Six of these hold up the edge of a drone's upper skin and anchor the fasteners of its removable cover, which makes 1,200 a year. Each stands inside a box rail 38.1 mm high with 1.2 mm walls, on the inner face of the bottom wall, and leaves through an 8.5 mm hole in the top wall, whose outer face is 36.9 mm above the foot; an M4 × 12 screw comes up through 3.1 mm of metal below. The skin's underside lies 60 mm above the foot, where a fastener body with an M8 × 1 thread 12 mm long screws in through the 1 mm skin, and the only loads are the cover, its gasket's squeeze and the hand that turns the fastener, in a dry space from -20 to +40 °C.

The two ends ask for different diameters. The foot must drop through an 8.5 mm hole, so the shank is 7.5 mm. The top must hold an M8 thread, so it swells to 12.4 mm, which leaves 2.2 mm of wall round the thread and a ledge for the skin to rest on.

The head is 17 mm long and runs into the shank through a 2 mm cone. The cone starts 41 mm above the foot, about 4 mm clear of the rail, so the post always seats on its foot and never hangs on the hole's edge.

The M4 thread is 11 mm deep for the 8.9 mm of screw that reaches it, and the M8 × 1 thread is 12 mm deep for the 11 mm of fastener that pass the skin.

Everything is round about one axis, so the post is turned from 6061-T6 bar. The foot is faced and tapped first, close to the collet, and the slender shank is then turned on a centre.

The model, in build123d:

```python
"""Cover post."""

from build123d import *

POST_L = 60
COVER_POST_D, COVER_POST_HEAD_D, COVER_POST_HEAD_L, COVER_POST_TAP = 7.5, 12.4, 17, 11
RECEPTACLE_D = 8
RECEPTACLE_PITCH = 1
RECEPTACLE_L = 12


def half_section(points):
    """The face that a round piece is revolved from: points are (diameter, z)."""
    return Face(Wire.make_polygon([(d / 2, 0, z) for d, z in points]))


COVER_POST_OUTSIDE = [(COVER_POST_D - 0.6, 0), (COVER_POST_D, 0.3), (COVER_POST_D, POST_L - COVER_POST_HEAD_L - 2), (COVER_POST_HEAD_D, POST_L - COVER_POST_HEAD_L),
                      (COVER_POST_HEAD_D, POST_L - 0.3), (COVER_POST_HEAD_D - 0.6, POST_L)]
COVER_POST_TAPS = [(4, 0.7, 0, 1, COVER_POST_TAP), (RECEPTACLE_D, RECEPTACLE_PITCH, POST_L, -1, RECEPTACLE_L)]  # thread, pitch, face, way in, depth

with BuildPart() as post:
    revolve(half_section([(0, 0), *COVER_POST_OUTSIDE, (0, POST_L)]), Axis.Z)
    for d, pitch, z, way, depth in COVER_POST_TAPS:
        with Locations(Plane((0, 0, z), z_dir=(0, 0, -way))):
            CounterBoreHole((d - pitch) / 2, d / 2, depth, depth + 1.5 * pitch)

result = post.part
```
